Inside a robotic hand, one piece must link the wrist, the drive that swings the thumb, and the plate that carries the fingers. Origin on the wrist axis at the arm's mounting face; z up, palm toward -y.

- Wrist deck at z 17.8: M3 screws from below at (±10.5, -5), (±10.5, 10); 2 mm dowels at (±10.5, 2.5); wires rise at (0, 6).
- Thumb drive: mounting face y -15, shoulder x -6.5. M2 screws at x -3.2, z 39.5 and 44.5; 2 mm dowels at x -1, z 36.8 and 47.2. Its 13 mm motor lies along x at y -4.4, z 42.
- Finger plate, 3 mm thick: front face y -9, lower edge z 50.5, M3 screws from behind at x -7, 1.5, 10, z 56.
- Cover screws: M1.6 at (4.5, -16, 23); M2 standoff at (0, 14.5, 21.9).
- Load: 40 N toward the back at z 195.
- 500 a year.

The motor lies right across the straight path from wrist to plate. The block therefore has a foot, 28 mm wide, and a 12 mm wide post cranked round the front of the motor. A 13.8 mm hollow leaves 0.4 mm round the motor and 6.7 mm of metal before it.

There the load gives 40 N x 153 mm = 6.1 N m, and 6.1 N m / 90 mm³ = 68 MPa. The lower post, 7 mm deep, sees about 70 MPa. Aluminium 7075 bears several times that, so it is milled from solid in this alloy.

A 3 mm lug reaches into the thumb drive's rebate. It ends 0.2 mm short of the shoulder, so that the two dowels alone set the position. The finger plate's lower edge stands on a ledge at z 50.5, and its three screws thread into the head above. A window through the foot passes the wires.

The part in FreeCAD (millimetres):

```python
"""Heel block. Stands on the wrist, and carries the opposition drive and the palm plate."""

import math
import FreeCAD as App
import Part
from FreeCAD import Vector

MODULE = 0.8
TEETH = 22
WORM_PITCH_D = 9.6  # with module and teeth it gives the motor's distance behind the thumb's axis
WHEEL_R = MODULE * TEETH / 2
WORM_Y = WHEEL_R + WORM_PITCH_D / 2
LEAD_IN = 0.3
DOWEL_D = 2
HOUSING_FRONT = -5
MOUNT_Y = -2
THUMB_MOUNT_Y = 3
MOUNT_TOP = -11.5
THUMB_MOUNT_HOLES, MOUNT_DOWELS = [(-2.5, -14.8), (2.5, -14.8)], [(-5.2, -17), (5.2, -17)]  # two dowels take the shear at each thumb housing
THUMB_TONGUE_TOP = MOUNT_TOP - 0.2  # the dowels alone place the thumb drive, so the lug ends short of its shoulder
KNUCKLE_Y = -4
THUMB_AXIS = (-18, -18, 42)
PALM_SCREWS = [(-21.5, -10.2, 89.7), (20.5, -10.2, 88), (35, -9, 55), (4.5, -16, 23)]  # the cover's screws; only the last threads into this block
DECK_Z = 17.8
FOOT_W, FOOT_FRONT, FOOT_BACK, FOOT_TOP = 28, PALM_SCREWS[3][1], 14.5, 24
FOOT_SCREWS, FOOT_DOWELS = [(-10.5, -5), (10.5, -5), (-10.5, 10), (10.5, 10)], [(-10.5, 2.5), (10.5, 2.5)]
WIRE_SLOT_AT, WIRE_SLOT, FOOT_WINDOW = (0, 6), (15, 7), (15, 17.5)
POST_X, POST_KNEE, LUG_BOTTOM, MOTOR_ROOM_D = 2, 29, 33.8, 13.8  # the post is cranked round the opposition motor
HEAD_X, HEAD_FRONT, HEAD_BOTTOM, HEAD_TOP = -11, -13, 52.5, 60
PLATE_T, PLATE_FRONT, PLATE_BOTTOM = MOUNT_Y - HOUSING_FRONT, KNUCKLE_Y + HOUSING_FRONT, 50.5
PLATE_BACK = PLATE_FRONT + PLATE_T
PLATE_SCREWS = [(-7, 56), (1.5, 56), (10, 56)]
FOOT_STANDOFF = (0, 21.9)
PITCH = {1.6: 0.35, 2: 0.4, 3: 0.5}
CLEARANCE = {1.6: 1.8, 2: 2.2, 3: 3.4}
COUNTERSINK_D = 4.6


def prism(points, way):
    """A closed polygon, extruded along a vector."""
    return Part.Face(Part.makePolygon(points + points[:1])).extrude(way)


def rod(d, start, way, length, draft=0):
    """A cylinder, or with draft a cone that widens along its way."""
    start, way = Vector(start), Vector(way)
    if draft:
        return Part.makeCone(d / 2, d / 2 + length * math.tan(math.radians(draft)), length, start, way)
    return Part.makeCylinder(d / 2, length, start, way)


def tapped(d, start, way, depth):
    """A blind thread with the drilled hole under it."""
    return rod(d, start, way, depth).fuse(rod(d - PITCH[d], start, way, depth + 2 * PITCH[d]))


def countersunk(start, way, depth):
    """A hole for an ISO 10642 M2 screw."""
    return rod(CLEARANCE[2], start, way, depth).fuse(rod(COUNTERSINK_D, start, way, 1.5, -45))


def lead_in(d, start, way):
    """The chamfer at the mouth of a hole."""
    return rod(d + 2 * LEAD_IN, start, way, 2 * LEAD_IN, -45)


def dowel_seat(start):
    """A reamed hole along y through a tongue, into which a grooved pin is driven flush."""
    return rod(DOWEL_D, start, (0, 1, 0), PLATE_T).fuse(lead_in(DOWEL_D, start, (0, 1, 0)))


OPPOSITION_AT = App.Placement(Vector(*THUMB_AXIS), App.Rotation(Vector(0, 1, 0), -90))


def lug_holes(holes):
    return [OPPOSITION_AT.multVec(Vector(x, THUMB_MOUNT_Y - PLATE_T, z)) for x, z in holes]


x, y, z = THUMB_AXIS
root = (PLATE_FRONT, FOOT_TOP)
side = [(FOOT_FRONT, DECK_Z), (FOOT_BACK, DECK_Z), (FOOT_BACK, FOOT_TOP), root, (PLATE_FRONT, z), (PLATE_BACK, z), (PLATE_BACK, PLATE_BOTTOM),
        (PLATE_FRONT, PLATE_BOTTOM), (PLATE_FRONT, HEAD_TOP), (HEAD_FRONT, HEAD_TOP), (y, HEAD_BOTTOM), (y, LUG_BOTTOM), (FOOT_FRONT, POST_KNEE)]
part = prism([Vector(-FOOT_W / 2, v, w) for v, w in side], Vector(FOOT_W, 0, 0))
part = part.makeFillet(5.1, [e for e in part.Edges if e.CenterOfMass.distanceToPoint(Vector(0, *root)) < 0.01])
part = part.cut(rod(MOTOR_ROOM_D, (-FOOT_W / 2, y + WORM_Y, z), (1, 0, 0), FOOT_W))

beside = [(-FOOT_W, FOOT_TOP), (POST_X, FOOT_TOP), (POST_X, HEAD_BOTTOM), (HEAD_X, HEAD_BOTTOM), (HEAD_X, HEAD_TOP), (-FOOT_W, HEAD_TOP)]
part = part.cut(prism([Vector(u, FOOT_BACK, w) for u, w in beside], Vector(0, -40, 0)))

# Lug in the rebate of the opposition housing
face = y + THUMB_MOUNT_Y
lug = [(y, LUG_BOTTOM), (face, LUG_BOTTOM), (face, HEAD_BOTTOM - 2), (face + 2, HEAD_BOTTOM), (y, HEAD_BOTTOM)]
part = part.fuse(prism([Vector(POST_X, v, w) for v, w in lug], Vector(x - THUMB_TONGUE_TOP - POST_X, 0, 0))).removeSplitter()
for at in lug_holes(THUMB_MOUNT_HOLES):
    part = part.cut(countersunk(at, (0, 1, 0), PLATE_T))
for at in lug_holes(MOUNT_DOWELS):
    part = part.cut(dowel_seat(at))

depth = FOOT_TOP + 4 - DECK_Z
for u, v in FOOT_SCREWS:
    part = part.cut(rod(3, (u, v, DECK_Z), (0, 0, 1), depth))
for u, v in FOOT_DOWELS:
    part = part.cut(rod(DOWEL_D, (u, v, DECK_Z), (0, 0, 1), depth))
window_y = WIRE_SLOT_AT[1] + WIRE_SLOT[1] / 2 - FOOT_WINDOW[1]
window = Part.makeBox(*FOOT_WINDOW, depth, Vector(-FOOT_WINDOW[0] / 2, window_y, DECK_Z))
window = window.makeFillet(2.2, [e for e in window.Edges if e.BoundBox.ZLength > depth / 2])
part = part.cut(window)

for u, v in PLATE_SCREWS:
    part = part.cut(rod(3, (u, PLATE_FRONT, v), (0, -1, 0), 10))
part = part.cut(rod(2, (FOOT_STANDOFF[0], FOOT_BACK, FOOT_STANDOFF[1]), (0, -1, 0), 6))
part = part.cut(tapped(1.6, PALM_SCREWS[3], (0, 1, 0), 4.5))

result = part.removeSplitter()
Part.show(result)
```
